Two chains that lift a later mast stage end on this part, near the top of an aluminium stage. 120 a year.

Datum: the front face of the stage's 7 mm web, its middle, and the line of two 13.5 mm holes through it at y ±17. Screws come through those from behind. The chains pull straight up at x 18, y ±49, through anchors with M12 shanks 30 mm long and 24 mm heads, which seat at z 37. The space between the stage's walls is 132 mm wide. Other chains run past at y ±17, with their near side at x 32.5. When the mast is fully up, the jam nuts of their foot anchors stand beside the bar's lower edge, with corners as near as x 29.6.

As a back-up stop, a bar on the next stage comes up from below. It occupies x 20 and beyond and must be caught at z -13.

The pair pulls with 6.2 kN. Damp air; the anchors get turned to line up with their chains.

A plain bar does it: C45 flat, 28 × 50, sawn to 126 mm, so it drops between the walls with 3 mm to spare at each end.

The depth of 28 mm lies between two neighbours. It overlaps the rising stop bar by 8 mm and still clears the passing chains by 4.5 mm, and the corners of their anchors' jam nuts by 1.6 mm. The height of 50 mm fills the distance from anchor seat to stop.

Two M12 threads run down through it at x 18, y ±49, and two more from the web at y ±17. These sit 12 mm below mid-height on purpose. The chains pull 18 mm off the web and try to swing the bar's foot away from it. With 37 mm up to the top edge, that costs 6.2 × 18 / 37 = 3 kN, or 1.5 kN per screw.

Bending is about 13 MPa at the screw holes. It is drilled, tapped and zinc plated.

CAD program (CadQuery, mm):

```python
"""Outer top bar. Its z 0 is at mid-height, 12 mm above the brief's line of screw holes."""

import cadquery as cq

STAGE_PITCH = 65
WEB_T = 7
CHAIN_H = 15
PULLEY_TREAD = 72
CHAIN_R = (PULLEY_TREAD + CHAIN_H) / 2
INNER_LANE, OUTER_LANE = 17, 49
TOP_BAR_W = 28
BAR_H = 50
BAR_L = 126
BAR_SCREW_DROP = 12
ANCHOR_X = STAGE_PITCH - CHAIN_R - WEB_T / 2

width = TOP_BAR_W
hole_d = 12
chain_y = OUTER_LANE
screw_y = INNER_LANE

chain_holes = (
    cq.Workplane("XY", origin=(0, 0, -BAR_H / 2))
    .pushPoints([(ANCHOR_X, -chain_y), (ANCHOR_X, chain_y)])
    .circle(hole_d / 2)
    .extrude(BAR_H)
)
screw_holes = (
    cq.Workplane("YZ")
    .pushPoints([(-screw_y, -BAR_SCREW_DROP), (screw_y, -BAR_SCREW_DROP)])
    .circle(12 / 2)
    .extrude(width)
)

result = (
    cq.Workplane("XY")
    .box(width, BAR_L, BAR_H, centered=(False, True, True))
    .cut(chain_holes)
    .cut(screw_holes)
)
```
